A balancing cylinder on a robot arm pulls between two pivots, and the same end piece serves both: 800 a year. It holds a sealed spherical roller bearing, 50 × 90 × 28 mm, whose centre is the datum. An M24 × 2 stud, 29 mm long, enters with its shoulder 78 mm from that centre and must not work loose. The pull reaches 58 kN in service and 74 kN when the burst disc opens. One pivot lies in a slot 52 mm wide. At the other, a cap of Ø98 mm covers the bearing on one side, its rim beginning 8 mm beyond the bearing's face.

A ring round the bearing with a neck for the stud is all the pull needs. It is milled from a C45 block, with bearing seat, circlip groove and outline cut in one set-up.

The ring's outside radius is 58 mm. Its two sides together have about 1,230 mm² at the weakest section, so 74 kN give a mean of 60 MPa. A width of 46 mm leaves 3 mm a side in the slot.

A Ø82 mm shoulder holds the bearing on one face and a 3 mm circlip on the other. On the circlip side a Ø102 mm recess, 2 mm deep, lets the cap's rim dip in with 1 mm of air, which keeps dirt out.

The neck is 64 mm wide and runs into the ring with 20 mm radii. The stud ends 4 mm short of the bearing, and an M8 set screw from the side locks its thread.

CAD program (build123d, mm):

```python
"""Pivot eye."""

import math
from typing import NamedTuple
from build123d import *

PITCH = {3: 0.5, 4: 0.7, 5: 0.8, 6: 1, 8: 1.25, 10: 1.5, 12: 1.75, 16: 2, 20: 2.5, 24: 3}
TAP_DRILL = {3: 2.5, 4: 3.3, 5: 4.2, 6: 5, 8: 6.8, 10: 8.5, 12: 10.2, 16: 14, 20: 17.5, 24: 21}
DRILL_POINT, TWIST_POINT = 140, 118
MIDDLE = [(0, 0)]


class Holes(NamedTuple):
    """A pattern of like holes that go into a face; the plane's z points out of the face."""
    plane: Plane
    points: list
    d: float
    depth: float
    kind: str = "drilled"  # drilled, countersunk, tapped, reamed or honed
    through: bool = False
    sunk: tuple = ()  # counterbore or spot face: diameter, and how far it rises above the plane
    pitch: float = 0

    @property
    def places(self):
        return [self.plane.location * Pos(x, y, 0) for x, y in self.points]

    @property
    def drill_depth(self):
        return self.depth + (0 if self.through else 3 * self.pitch)

    @property
    def point(self):
        return TWIST_POINT if self.kind in ("reamed", "honed") or not (self.through or self.pitch) else DRILL_POINT

    @property
    def drill_d(self):
        return TAP_DRILL[self.d] if self.pitch and self.pitch == PITCH.get(self.d) else self.d - self.pitch


def tapped(plane, points, d, depth, through=False, sunk=(), pitch=0):
    return Holes(plane, points, d, depth, "tapped", through, sunk, pitch or PITCH[d])


def bores(*patterns):
    """The metal that these patterns of holes take away."""
    out = []
    for h in patterns:
        r, core = h.d / 2, h.drill_d / 2
        mouth = [(0, h.sunk[1]), (h.sunk[0] / 2, h.sunk[1]), (h.sunk[0] / 2, 0), (r, (r - h.sunk[0] / 2) * (h.kind == "countersunk"))] if h.sunk else [(0, 0), (r, 0)]
        run_out = [(core, -h.depth), (core, -h.drill_depth)] if h.drill_depth > h.depth else []
        point = 0 if h.through else core / math.tan(math.radians(h.point / 2))
        hole = spun([*mouth, (r, -h.depth), *run_out, (0, -h.drill_depth - point)])
        out += [place * hole for place in h.places]
    return out


def under(z, x=0, y=0):
    return Plane((x, y, z), (1, 0, 0), (0, 0, -1))


def outline(points):
    """A polygon; a third number rounds that corner."""
    points = [p for p, q in zip(points, points[1:] + points[:1]) if tuple(p[:2]) != tuple(q[:2])]
    with BuildSketch() as sketch:
        with BuildLine():
            Polyline([p[:2] for p in points], close=True)
        make_face()
        for p in points:
            if len(p) > 2 and p[2]:
                fillet(sketch.vertices().sort_by_distance((*p[:2], 0))[0], p[2])
    return sketch.sketch


def spun(profile, plane=Plane.XY):
    """A profile of (radius, height) revolved about the plane's z."""
    with BuildPart() as part:
        with BuildSketch(Plane(plane.origin, plane.x_dir, -plane.y_dir)):
            add(outline(profile))
        revolve(axis=Axis(plane.origin, plane.z_dir))
    return part.part


EYE_R, EYE_W, EYE_NECK = 58, 46, 78
PIVOT_BEARING = (50, 90, 28)  # BS2-2210-2RS
EYE_OUTLINE_NECK, EYE_SHOULDER_R, EYE_RECESS_R, EYE_RECESS = 32, 41, 51, 2
ROD_THREAD = 24
ROD_PITCH = 2
CIRCLIP = (3, 93.5)
EYE_HOLES = {"neck": tapped(Plane((EYE_NECK, 0, 0), (0, 1, 0), (1, 0, 0)), MIDDLE, ROD_THREAD, EYE_NECK - 36, True, pitch=ROD_PITCH),
             "set screw": tapped(under(-EYE_W / 2, EYE_NECK - 20), MIDDLE, 8, 12.5, True)}

_, outside, w = PIVOT_BEARING
with BuildPart() as part:
    with BuildSketch() as plan:
        Circle(EYE_R)
        with Locations((EYE_NECK / 2, 0)):
            RectangleRounded(EYE_NECK, 2 * EYE_OUTLINE_NECK, 2)
        fillet(plan.vertices().filter_by(lambda v: 40 < v.X < 55), 20)
    extrude(amount=EYE_W / 2, both=True)
    add(spun([(0, -EYE_W / 2), (EYE_SHOULDER_R, -EYE_W / 2), (EYE_SHOULDER_R, -w / 2), (outside / 2, -w / 2), (outside / 2, w / 2), (CIRCLIP[1] / 2, w / 2), (CIRCLIP[1] / 2, w / 2 + CIRCLIP[0] + 0.15),
              (outside / 2, w / 2 + CIRCLIP[0] + 0.15), (outside / 2, EYE_W / 2 - EYE_RECESS), (EYE_RECESS_R, EYE_W / 2 - EYE_RECESS), (EYE_RECESS_R, EYE_W / 2), (0, EYE_W / 2)]), mode=Mode.SUBTRACT)
    add(bores(*EYE_HOLES.values()), mode=Mode.SUBTRACT)

result = part.part
```
